The mitre guide on our tile saw needs a readable angle dial. Datum: the guide's pivot. The dial lies in a recess in the guide's black top, 1.5 mm deep, from 16.9 to 34.5 mm radius and 49.3 degrees to each side of the centre line. Just outside it a pointer pin, 2.4 mm across, moves at 35.5 mm radius in a slot whose inner edge is at 33.9 mm. The guide turns 45 degrees each way, and users mostly want 0, 15, 30 and 45. Tiles, wet hands and grit rub over the top, so markings have to last and nothing may stand proud. 20,000 a year, please.

Markings that must survive grit are better sunk than printed, so the ticks are moulded in, 0.3 mm deep. The dial is light ABS, which shows up against the black guide and glues well into its recess.

It's 1.5 mm thick, flush with the top, and covers 17 to 33 mm radius. Its outer edge stays 0.9 mm back from the pointer's slot. The recess runs into that slot, so no wall stops the dial there: hold it against the recess's inner edge while the glue sets, or it can slide out and rub on the pin. It spans 49 degrees each way, so it can sit 0.3 degrees off in the recess, which is fine for a scale read in fives.

There's a tick every 5 degrees from -45 to 45. At 32 mm radius they are 2.8 mm apart; finer ones would crowd, as each is 0.6 mm wide. Ticks at multiples of 15 degrees are 6 mm long and the rest 3 mm, so the common angles stand out without figures.

The part in FreeCAD (millimetres):

```python
"""Indicator. The origin is on the pivot's axis at bench level, 196 mm below the guide's top; the dial's centre line points to -X."""

import FreeCAD as App
import Part
from FreeCAD import Vector

GUIDE_TOP = 196
SWING = 45
DIAL_R = (17, 33)
DIAL_T = 1.5

ORIGIN = Vector(0, 0, 0)
Z = Vector(0, 0, 1)


def sector(r0, r1, half_angle, z, height):
    base = Vector(0, 0, z)
    outer = Part.makeCylinder(r1, height, base, Z, 2 * half_angle)
    inner = Part.makeCylinder(r0, height, base, Z)
    return outer.rotated(ORIGIN, Z, 180 - half_angle).cut(inner)


dial = sector(*DIAL_R, SWING + 4, GUIDE_TOP - DIAL_T, DIAL_T)

marks = []
for angle in range(-SWING, SWING + 1, 5):
    length = 3 if angle % 15 else 6
    mark = Part.makeBox(length, 0.6, 0.3, Vector(DIAL_R[1] - 1 - length, -0.3, GUIDE_TOP - 0.3))
    marks.append(mark.rotated(ORIGIN, Z, 180 + angle))

result = dial.cut(marks)
Part.show(result)
```
